Two of these sit on opposite sides of an actuator's aluminium piston. They guide it in the body's bore and keep it from turning. 3,000 a year.

Radii and diameters are from the piston's axis, lengths from the stopper's middle.

- Body: 30 H8 bore, greased, with a keyway on each side, 6 ± 0.11 mm wide, out to radius 17.3.
- Piston: a groove of 26.85 diameter, 25.2 long. In its middle, on each side, a round-ended pocket 19.92 by 5.72, with its floor at radius 12.
- Between the two stoppers, 8 mm must stay open at top and bottom for grease and air.
- Loads for the pair: 1.31 N m of twist, 2 N m for a moment at an end stop, and 86 N sideways with the rod fully out.
- The piston may turn 1° each way at most, and must never bind.
- Up to 200 mm/s, 5 million double strokes.

It slides on anodised or bored aluminium for years, so I want a slippery plastic that holds its size when wet: acetal. Bearing shell and key become one moulding, and a single small mould serves both sides.

The shell is 29.85 outside, 25 long and 1.5 thick, with sloped ends that ride over grease. It stops 4 mm short of the middle plane, which leaves the 8 mm gap.

The key is 20 by 5.8, so it has 0.1 mm each side in the keyway: about 0.4° of turn. It reaches radius 17 and clears the keyway's floor by 0.3. At an end stop, twist puts 2 / (2 × 0.0155) = 65 N on each key, some 2.3 MPa on its flank.

The same key runs inward to radius 12 as a foot, 0.08 larger than the pocket, and is pressed in. I core it from below to 1.8 mm walls, so that it doesn't sink, and give its outer part 0.5° of draft.

The model, in OpenSCAD:

```openscad
// Rotation stopper. A half shell about x that slides in the bore. Its cored key runs in the keyway, and the key's foot is pressed into the piston.

$fn = 96;
eps = 0.01;

EDGE = 0.3;
LEAD_IN = 0.5;
BORE_D = 30;
SHOE_D = BORE_D - 0.15;  // the stoppers' shells are the rod's second bearing
SHOE_SEAT_D = 26.85;
SHOE_L = 25;
SHOE_EDGE = 4;  // half the gap between the shells, which lies under the grease hole and the vent
STOPPER_L = 20;  // its key lets the rod turn 0.4 degrees each way, 0.7 at the worst
STOPPER_W = 5.8;
STOPPER_TOP = 17;
STOPPER_WALL = 1.8;
STOPPER_DRAFT = 0.5;
POCKET_R = 12;

key_root = (SHOE_SEAT_D + SHOE_D) / 4;
end = SHOE_L / 2;

// Sweeps a profile of radius and height along the key's length.
module slot() {
    hull()
        for (side = [-1, 1])
            translate([side * (STOPPER_L - STOPPER_W) / 2, 0, 0])
                rotate_extrude()
                    children();
}

module shell() {
    intersection() {
        rotate([0, 90, 0])
            rotate_extrude()
                polygon([
                    [SHOE_SEAT_D / 2, -end],
                    [SHOE_D / 2, LEAD_IN - end],
                    [SHOE_D / 2, end - LEAD_IN],
                    [SHOE_SEAT_D / 2, end]
                ]);
        translate([-SHOE_L, -SHOE_D, SHOE_EDGE])
            cube([2 * SHOE_L, 2 * SHOE_D, SHOE_D]);
    }
}

module key() {
    r = STOPPER_W / 2;
    top_r = r - (STOPPER_TOP - key_root) * tan(STOPPER_DRAFT);
    slot()
        polygon([
            [0, POCKET_R],
            [r - EDGE, POCKET_R],
            [r, POCKET_R + EDGE],
            [r, key_root],
            [top_r + EDGE * tan(STOPPER_DRAFT), STOPPER_TOP - EDGE],
            [top_r - EDGE, STOPPER_TOP],
            [0, STOPPER_TOP]
        ]);
}

module pocket() {
    draft = 2 * STOPPER_DRAFT;
    r = STOPPER_W / 2 - STOPPER_WALL;
    top = STOPPER_TOP - STOPPER_WALL;
    top_r = r - (top - POCKET_R) * tan(draft);
    fillet_x = top_r - LEAD_IN * (1 - sin(draft)) / cos(draft);
    steps = 16;
    slot()
        polygon(concat(
            [[0, POCKET_R - eps], [r + eps * tan(draft), POCKET_R - eps]],
            [for (i = [0 : steps])
                let (a = draft + (90 - draft) * i / steps)
                [fillet_x + LEAD_IN * cos(a), top - LEAD_IN + LEAD_IN * sin(a)]],
            [[0, top]]
        ));
}

difference() {
    union() {
        shell();
        key();
    }
    pocket();
}
```
